- Covers the end of a web roller's bearing in an aluminium frame and keeps the outer ring from creeping outward.
- Datum: the machined face on the frame, 80 mm across.
- The bearing, 20 × 42 × 12 mm and sealed, sits in a 42 mm bore with its outer face 3 mm below the datum. The roller's shaft ends flush with that face and turns at 2,120 rpm.
- Three M4 threads at 120° on a 66 mm circle.
- At the roller's other end the bearing floats 1.5 mm each way; the same cap must serve there.
- Side thrust: allow 100 N. The web's pull goes into the frame.
- 40 a year.

Only the stationary outer ring may be touched, so the cap needs a ring-shaped nose. I turn it from S235 bar: an 80 mm disc, 6 mm thick, with a 41.9 mm spigot that centres it in the bearing's bore.

The spigot is 3 mm long and just reaches the ring. A 36 mm recess, 2 mm deep, keeps the cap off the inner ring and the shaft's end. Where the bearing floats, the same spigot is simply the outer limit of its travel.

Three countersunk M4 screws leave the outside flush; 100 N of thrust is only 33 N on each. There is an 8 mm hole in the middle.

The model, in build123d:

```python
"""Rear cap."""

import math
from build123d import *

PILOT_PLAY = 0.1
LEAD_IN = 0.5
CLEARANCE = {3: 3.4, 4: 4.5, 5: 5.5, 6: 6.6, 8: 9, 10: 11, 12: 13.5, 14: 15.5}
REAR_BEARING = (20, 42, 12)
REAR_BORE = 36
CAP_T = 6
CAP_SPIGOT = 3
REAR_CAP_D = 80
REAR_CAP_PCD = 66


def half_section(points):
    """The section of a turned piece, from (diameter, z)."""
    return Plane.XZ * Face(Wire.make_polygon([(d / 2, z) for d, z in points]))


def cut_round(points):
    add(Solid.revolve(half_section(points), 360, Axis.Z), mode=Mode.SUBTRACT)


def countersunk(d, depth):
    """For an ISO 10642 screw."""
    head, clear = 2.24 * d, CLEARANCE[d]
    cut_round([(0, 0), (head, 0), (clear, (clear - head) / 2), (clear, -depth), (0, -depth)])


def turned(points):
    revolve(half_section(points), Axis.Z)


def chamfered(d, z0, z1, size=LEAD_IN):
    """A diameter from z0 to z1, where it ends in a chamfer."""
    return [(d, z0), (d, z1 - math.copysign(size, z1 - z0)), (d - 2 * size, z1)]


REAR_CAP = (REAR_CAP_D, REAR_CAP_PCD, REAR_BEARING[1], REAR_BORE, 8, CAP_SPIGOT)


def spigot_cap(d, pcd, seat, recess, thread, spigot):
    with BuildPart() as cap:
        turned([(thread, CAP_T), *chamfered(d, 0, CAP_T)[::-1], *chamfered(seat - PILOT_PLAY, 0, -spigot), (recess, -spigot), (recess, -1), (thread, -1)])
        with Locations((0, 0, CAP_T)), PolarLocations(pcd / 2, 3):
            countersunk(4, CAP_T)
    return cap.part


result = spigot_cap(*REAR_CAP)
```
